A motor's rotor and the worm it drives share this shaft, at 3,200 rpm both ways. Stations are from the gearbox's outer wall, positive into the motor:

worm, 4.5 mm bore, −22 to −4; front ball bearing, 5 mm bore, 6.5 to 11.5, which takes all thrust; laminated core, 7 mm bore, 22 to 52, with an insulator in front on 8 mm and one behind to 58.5; commutator, 6 mm bore, 59 to 70.5; rear ball bearing, 4 mm bore, 71.5 to 76.5.

At −16.4 the worm's mesh brings up to 121 N along the shaft, 44 N and 21 N across it, and 0.1 N m. Parts are pressed on by hand presses, without gauges for position. 20,000 a year.

Without gauges, every part needs something to stop on. The shaft is thickest in the middle, 8 mm, and steps down both ways: to 7, 6 and 4 mm at the rear and to 5 and 4.5 mm at the front. Each part passes freely over the seats before its own, save the core, which is pressed on over the 7 mm seat of the insulator behind it. The 8 mm collar stops the core on one face and the front bearing on the other. The worm's stop is the smallest: the front bearing must pass over it, so its step is only 0.24 mm high. A 0.3 mm chamfer in the worm's bore would swallow it, and the worm would stop on an edge, about 0.05 mm too deep. The worm's designer is therefore asked to cut that chamfer to 0.1 mm, and the seat's corner is ground to a radius of 0.1 mm at most. That leaves a face 0.15 mm wide, which little more than 1 kN would crush, so the worm is pressed on with a flat ram, which lands on the shaft's tip as the two come flush.

The collar takes thrust toward the gearbox. Thrust toward the motor needs a second stop, so a groove of 4.8 mm in front of the bearing takes a circlip. It is also the most strained section. It lies 22.9 mm from the mesh, and the worst moment of about 1.7 N m gives some 150 MPa. The groove's corners about double that, to 300 MPa, and each turn reverses it. C45, turned from bar, hardened and tempered, endures some 350 MPa, so it carries that with little to spare.

The worm's seat is ground to 4.516 mm for a press fit, and the journals 0.005 mm over their bearings' bores. Knurls grip the core and commutator. Centres in both ends serve the grinding.

CAD program (CadQuery, mm):

```python
"""Rotor shaft."""

import math
import cadquery as cq

LEAD_IN = 0.3
WORM_L = 18
WORM_BORE = 4.5
WORM_PRESS = 0.016  # interference; it holds about 6 kN
RING_T = 5.5
FRONT_LIP = 2.3
TUBE_L = 53.5
REAR_L = 12
BEARING_BORE = 5
BEARING_W = 5
REAR_BEARING_BORE = 4
REAR_BEARING_CORNER = 0.2
JOURNAL_PRESS = 0.005  # both journals are k5
FRONT_SEAT_AT = 1
REAR_WALL = 1.8
ROTOR_COLLAR_D, CORE_BORE, COMMUTATOR_BORE, WORM_TIP, CENTRE_DEPTH = 8, 7, 6, -22, 1.6  # worm, bearings, core and commutator each have a shoulder; the insulators stop on the core
CLIP5_GROOVE = 4.8
CLIP5_SLOT = 0.7
CORE_AT = 22
LAMINATIONS = 60
LAMINATION_T = 0.5
STAR_HUB_L = 6.5
STACK_GAP = 0.5  # between the rear insulator and the commutator, for the scatter of the core's height
TUBE_AT = RING_T + FRONT_LIP
REAR_AT = TUBE_AT + TUBE_L
REAR_FLOOR = REAR_L - REAR_WALL
FRONT_BEARING_AT, REAR_BEARING_AT = RING_T + FRONT_SEAT_AT, REAR_AT + REAR_FLOOR
CORE_L = LAMINATIONS * LAMINATION_T
COMMUTATOR_AT = CORE_AT + CORE_L + STAR_HUB_L + STACK_GAP


def slope(angle):
    return math.tan(math.radians(angle))


def half_section(*corners):
    """A turned outline from (diameter, z) corners, to be revolved about z."""
    return cq.Workplane("XZ").polyline([(d / 2, z) for d, z in corners]).close()


front_d, rear_d, seat_d, seat_end = BEARING_BORE + JOURNAL_PRESS, REAR_BEARING_BORE + JOURNAL_PRESS, WORM_BORE + WORM_PRESS, WORM_TIP + WORM_L
collar_from, end, groove = FRONT_BEARING_AT + BEARING_W, REAR_BEARING_AT + BEARING_W, FRONT_BEARING_AT - CLIP5_SLOT
centre_d, edge = 2 * CENTRE_DEPTH * slope(30), REAR_BEARING_CORNER
# knurled under core and commutator; the corner at the worm's stop is ground to a radius of 0.1 at most
shaft = half_section(
    (0, WORM_TIP + CENTRE_DEPTH), (centre_d, WORM_TIP), (seat_d - 2 * LEAD_IN, WORM_TIP), (seat_d, WORM_TIP + LEAD_IN), (seat_d, seat_end), (front_d, seat_end),
    (front_d, groove), (CLIP5_GROOVE, groove), (CLIP5_GROOVE, FRONT_BEARING_AT), (front_d, FRONT_BEARING_AT),
    (front_d, collar_from), (ROTOR_COLLAR_D - 2 * edge, collar_from), (ROTOR_COLLAR_D, collar_from + edge), (ROTOR_COLLAR_D, CORE_AT),
    (CORE_BORE, CORE_AT), (CORE_BORE, COMMUTATOR_AT - edge), (CORE_BORE - 2 * edge, COMMUTATOR_AT),
    (COMMUTATOR_BORE, COMMUTATOR_AT), (COMMUTATOR_BORE, REAR_BEARING_AT - edge), (COMMUTATOR_BORE - 2 * edge, REAR_BEARING_AT),
    (rear_d, REAR_BEARING_AT), (rear_d, end - LEAD_IN), (rear_d - 2 * LEAD_IN, end),
    (centre_d, end), (0, end - CENTRE_DEPTH),
).revolve(360, (0, 0, 0), (0, 1, 0))

result = shaft
```
